We need a prop under the plate that carries a vehicle's front axle; two per vehicle, 400 a year. It stands upright along the vehicle, its inner face 78 mm from the centre line. Take the bulkhead's face and the floor as datum.

It is welded to the bulkhead, to the base plate's top at 38 and to the carrying plate's underside at 100. Two cross lugs, 43 and 87 ahead, meet it and share an upward pull of up to 1850 N.

A castor swivels beside it: axis 75 ahead and 145 from the centre line, wheel 75 x 25 with 30 trail, rocking 2 degrees about the centre line at height 127. The base plate is open for that castor from 37 ahead. Indoor use.

The castor wheel sweeps a radius of about 68 mm, and the rocking brings it some 3 mm further in, so it reaches 74 mm from the centre line and cuts into the prop's plane. The prop can be deep only near the bulkhead. Its foot stands on the first 25 mm of the base plate; from there the lower edge climbs to a knee at height 72, 55 ahead, and runs on above the wheel's reach to 100 ahead.

At the knee 28 mm of depth is left. The outer lug pulls with 925 N, 32 mm further out: 30 N m over 3 x 28²/6 = 392 mm³ is 76 MPa, well inside the 235 of S235. So 3 mm sheet is enough, laser cut flat with no fold. The knee has a 20 mm radius to spread the stress, and both corners at the bulkhead are cut off by 6 mm to pass its welds.

CAD program (CadQuery, mm):

```python
"""Bridge cheek. Props the carrying plate from bulkhead and base plate, under one of the axle's rubber buffers; it is cut away for the castor to swivel.

Drawn lying flat: X runs forward from the vehicle's middle, with the bulkhead's face at 190, Y is the height above the floor, and Z the thickness.
"""

import cadquery as cq

SKIRT_Z = 35
PLATE = 3
POST, POST_X = 40, 210
BAY_X = POST_X - POST / 2
FLOOR_Z = SKIRT_Z + PLATE
CASTOR_H = 100
BRIDGE_HEM_Z = 78
CHEEK_FOOT = 25
CHEEK_Z = 72
CHEEK_END_X = 290

foot = BAY_X + CHEEK_FOOT
knee = (foot + 30, CHEEK_Z)
cheek = (
    cq.Workplane("XY")
    .polyline([(BAY_X, FLOOR_Z), (foot, FLOOR_Z), knee, (CHEEK_END_X, BRIDGE_HEM_Z), (CHEEK_END_X, CASTOR_H), (BAY_X, CASTOR_H)])
    .close()
    .extrude(PLATE)
    .edges(cq.selectors.NearestToPointSelector((*knee, PLATE / 2)))
    .fillet(20)
    .edges("|Z")
    .edges("<X")
    .chamfer(6)  # pass the bulkhead's welds
)

result = cheek
```
